This is the moving column of a bottle jack: it carries 196 kN in compression from the piston to an extension screw.

Heights count from the piston's shoulder, 60 mm across, on which the ram stands.
- **Piston:** a spigot of 36.05 mm, 14 mm tall, is pressed into the ram's foot.
- **Top nut:** guides and seals the ram in a 48 mm bore with an O-ring, over 154 mm of travel.
- **Extension screw:** M33 x 3.5. Its head rests on the ram's top at 168 mm, and its shank reaches 92 mm below the head. On its tail sit a 34 mm washer and a screw head, 13 mm together. The washer must stop the screw when it is 60 mm out.

Air inside must be able to escape. Oil within, grit without. 3,000 a year.

The washer on the screw's tail needs a bore wider than the thread, so the ram is hollow all through: 35 mm inside, with 32 mm of M33 thread at the top. 92 less 32 gives the 60 mm of extension, where the washer meets the thread's end. The inside breathes along that thread.

The wall carries 233 MPa over most of the length. The tightest place is the very foot, where the 36 mm seat has a lead-in of 37 mm: 730 mm² and 268 MPa. 42CrMo4 leaves room above that and stands up to sliding in grit better than plain steel.

It starts as hollow bar, drilled out, bored for the spigot and tapped. The outside is ground last, to 47.94 mm, for 0.06 mm of play in the nut. The top edge is chamfered, so that it enters the O-ring without cutting it.

CAD program (CadQuery, mm):

```python
"""Ram. Its foot, on the piston's shoulder, lies at z = 30: the brief's heights are 30 mm less than z."""

import cadquery as cq

RAM_D, RAM_L, PISTON_H, RUN = 48, 198, 30, 0.06  # RAM_L: z of the ram's top; PISTON_H: z of the piston's shoulder; RUN: running clearance
RAM_BORE = 35
RAM_SEAT = 36
RAM_SEAT_L = 15
SADDLE_THREAD = 33
SADDLE_L = 92
SADDLE_OUT = 60
RAM_TAPPED = SADDLE_L - SADDLE_OUT
RAM = [(RAM_D - RUN, PISTON_H), (RAM_D - RUN, RAM_L - 2), (RAM_D - 1.5, RAM_L)]
RAM_INSIDE = [
    (SADDLE_THREAD, RAM_L),
    (SADDLE_THREAD, RAM_L - RAM_TAPPED),
    (RAM_BORE, RAM_L - RAM_TAPPED),
    (RAM_BORE, PISTON_H + RAM_SEAT_L),
]
RAM_FOOT = [(RAM_SEAT, PISTON_H + RAM_SEAT_L), (RAM_SEAT, PISTON_H + 0.5), (RAM_SEAT + 1, PISTON_H)]

ram = (
    cq.Workplane("XZ")
    .polyline([(d / 2, z) for d, z in RAM + RAM_INSIDE + RAM_FOOT])
    .close()
    .revolve(360, (0, 0, 0), (0, 1, 0))
)

result = ram
```
